Each rotor support of our balancing machine has a safety arch that shuts onto a ductile iron ear at the front. This part gives the arch its seat and its sprung hook something to hold.

Heights are from the ear's top, depths from its front end. The top is 16 mm wide and 60 mm deep.

- The arch's leg comes to rest at height 8. It has a central slit 8.5 mm wide, with its roof at height 29; in front of depth 25 the slit is open above.
- The hook is 8 mm thick and turns on a pin at depth 12, height 43. Latched, its tooth has its upper face at height 16.5 and reaches back to depth 18.
- The closing arch must push the hook aside by itself.

If a rotor jumps, we allow 490 N on the arch, twice the weight on one support. Half of it, 245 N, pulls up here. Quantity: 200 a year, two per machine.

Seat and catch are one piece, milled from C45 flat bar. The base covers the ear's 60 x 16 mm top and is 8 mm thick, which puts the arch's leg at its height. Two M5 screws hold it, with their heads sunk 5.2 mm so that the leg does not land on them.

A 6 mm fin stands in the leg's slit with 1.25 mm free on each side, and ends 2 mm below the slit's roof. From it a nose juts 6.5 mm forward. Its underside is at height 17, so the tooth goes under with 0.5 mm to spare and 5.5 mm of overlap. The nose's top slopes, 8 mm high over 7.5 mm of depth, and pushes the descending tooth forward.

Loaded at its very tip, the nose sees 245 × 6.5 / 79 mm³ ≈ 20 MPa at the root. It ends 0.5 mm behind the front screw's counterbore, so a key reaches that screw from straight above.

The part in CadQuery (millimetres):

```python
"""Catch lug. The ear's top is z = 468, its front end y = -158, and its middle x = 0."""

import cadquery as cq

EAR_T = 16
EAR_IN = 98
EAR_OUT = 158
EAR_TOP = 468
LUG_H = 8
CATCH_T = 6
HOOK = (-146, 511)
CATCH_SCREWS = (-151, -106)


def lug_base(screws, side):
    return (
        cq.Workplane("XY", origin=(0, side * (EAR_IN + EAR_OUT) / 2, EAR_TOP))
        .box(EAR_T, EAR_OUT - EAR_IN, LUG_H, centered=(True, True, False))
        .faces(">Z")
        .workplane(origin=(0, 0, 0))
        .pushPoints([(0, y) for y in screws])
        .cboreHole(5.5, 10, 5.2)
    )


def make_catch_lug():
    """Its nose has a lead-in for the hook"""
    y, h = HOOK
    nose = (
        cq.Workplane("YZ")
        .moveTo(y + 7, EAR_TOP)
        .lineTo(y + 26, EAR_TOP)
        .lineTo(y + 26, h - 16)
        .lineTo(y + 8, h - 16)
        .lineTo(y + 0.5, h - 24)
        .lineTo(y + 0.5, h - 26)
        .lineTo(y + 7 - 1.5, h - 26)
        .tangentArcPoint((y + 7, h - 26 - 1.5), relative=False)
        .close()
        .extrude(CATCH_T / 2, both=True)
    )
    return lug_base(CATCH_SCREWS, -1).union(nose)


result = make_catch_lug()
```
